A small toy gearbox slows its motor in three stages. The same double gear is wanted in two places, to save a tool.

- It turns freely on a fixed 2 mm steel pin, between two flat faces 5.7 mm apart. The lower face is the datum.
- Place one: a motor pinion of 10 teeth, 11.5 mm away, from 0.5 to 5.7 mm high, drives it. It drives the second copy, 12 mm away and 2.9 mm lower, at 3:1.
- Place two: it drives two wheels of 46 teeth, each 14.5 mm away, with teeth from 0.5 to 2.3 mm high.
- All teeth are module 0.5, 20°. Wheels that overlap must not rub.
- The motor turns at 5,400 rpm and stalls at 1.9 mN m, which makes 20.5 mN m at place two.
- The room round the larger teeth is 19.9 mm across.
- It runs greased and indoors. 400,000 a year.

The centre distances settle the teeth: 36 to meet the 10-tooth pinion at 11.5 mm, and 12 to meet 46 at 14.5 mm. The same 36 and 12 mesh with each other at 12 mm, so one moulding serves both places.

Acetal runs on steel with little friction and takes the tooth load. At stall the small row sees 20.5 / 3 = 6.8 N. Over 1.8 mm of engaged width that bends a tooth with about 35 MPa, roughly half of what acetal bears.

The small row is 2.9 mm long. Only 1.8 of that is in mesh; the other 1.1 keeps overlapping wheels apart. A 4.2 mm boss, 0.3 high, at each end carries the thrust at a small radius. Overall height is 5.3 mm, which leaves 0.4 of end play. The bore is 2.15 mm. The gate lies in a 0.4 mm dimple in the web, so its stub can't rub.

CAD program (FreeCAD, mm):

```python
"""Cluster gear. Z = 0 is its lower thrust face, 0.2 above the lower flat face when the end play is shared equally."""

import math
import FreeCAD as App
import Part
from FreeCAD import Vector


def polar(centre, distance, angle):
    return centre[0] + distance * math.cos(math.radians(angle)), centre[1] + distance * math.sin(math.radians(angle))


DRAFT = 1
GATE_WELL, GATE_DEEP = 2.2, 0.4  # a dimple that keeps a gate's stub under a running face
FINE_M = 0.5
CLUSTER_BIG = 36
CLUSTER_SMALL = 12
GEAR_BORE = 2.15
THRUST_BOSS = 0.3
FACE = 1.8
WHEEL_GAP = 1.1
CLUSTER_STEP = THRUST_BOSS + FACE + WHEEL_GAP
CLUSTER_HIGH = CLUSTER_STEP + FACE + THRUST_BOSS


def slope(angle):
    return math.tan(math.radians(angle))


def pins(places, d, start, end, draft=DRAFT):
    """Round features, d across at start and narrowing toward end."""
    high = abs(end - start)
    return [Part.makeCone(d / 2, d / 2 - high * slope(draft), high, Vector(*at, start), Vector(0, 0, end - start)) for at in places]


def bore(d, start, end, lead):
    """A through bore on the axis, with a lead-in at both ends."""
    lower = Part.makeCone(d / 2 + lead, d / 2, lead, Vector(0, 0, start))
    middle = Part.makeCylinder(d / 2, end - start - 2 * lead, Vector(0, 0, start + lead))
    upper = Part.makeCone(d / 2, d / 2 + lead, lead, Vector(0, 0, end - lead))
    return lower.multiFuse([middle, upper])


def gate_well(at, z, way):
    """The dimple for a gate into the face at z, up (1) or down (-1)."""
    return pins([at], GATE_WELL, z, z + way * GATE_DEEP, 15)[0]


def spur(module, count, thinner, z):
    """The outline of an involute gear at z, 20 degrees, with a tooth on +x; the flanks run out to the tip."""
    pitch = module * count / 2
    base, root, tip = pitch * math.cos(math.radians(20)), pitch - 1.25 * module, pitch + module

    def roll(r):
        turn = math.acos(min(base / r, 1))
        return math.degrees(math.tan(turn) - turn)

    def half(r):
        return math.degrees((math.pi * module - 2 * thinner) / (4 * pitch)) + roll(pitch) - roll(r)

    low, edges = max(base, root), []
    flank = 0.55 * low + 0.45 * tip
    step = 360 / count
    for k in range(count):
        middle = k * step

        def point(r, side):
            return Vector(*polar((0, 0), r, middle + side * half(r)), z)

        following = Vector(*polar((0, 0), root, middle + step - half(root)), z)
        edges += [
            Part.LineSegment(point(root, -1), point(low, -1)).toShape(),
            Part.Arc(point(low, -1), point(flank, -1), point(tip, -1)).toShape(),
            Part.Arc(point(tip, -1), point(tip, 0), point(tip, 1)).toShape(),
            Part.Arc(point(tip, 1), point(flank, 1), point(low, 1)).toShape(),
            Part.LineSegment(point(low, 1), point(root, 1)).toShape(),
            Part.LineSegment(point(root, 1), following).toShape(),
        ]
    return Part.Face(Part.Wire(edges))


def toothed(module, count, start, end):
    """A gear from start to end."""
    return spur(module, count, 0.05, start).extrude(Vector(0, 0, end - start))


WEB_GATE = (5, 0)

top = CLUSTER_STEP + FACE
gear = toothed(FINE_M, CLUSTER_SMALL, THRUST_BOSS, CLUSTER_STEP)
gear = gear.fuse(toothed(FINE_M, CLUSTER_BIG, CLUSTER_STEP, top))
gear = gear.multiFuse(pins([(0, 0)], 4.2, THRUST_BOSS, 0) + pins([(0, 0)], 4.2, top, CLUSTER_HIGH))  # a thrust boss at each end
gear = gear.removeSplitter()
gear = gear.cut(bore(GEAR_BORE, 0, CLUSTER_HIGH, 0.2))
gear = gear.cut(gate_well(WEB_GATE, top, -1))

result = gear
Part.show(result)
```
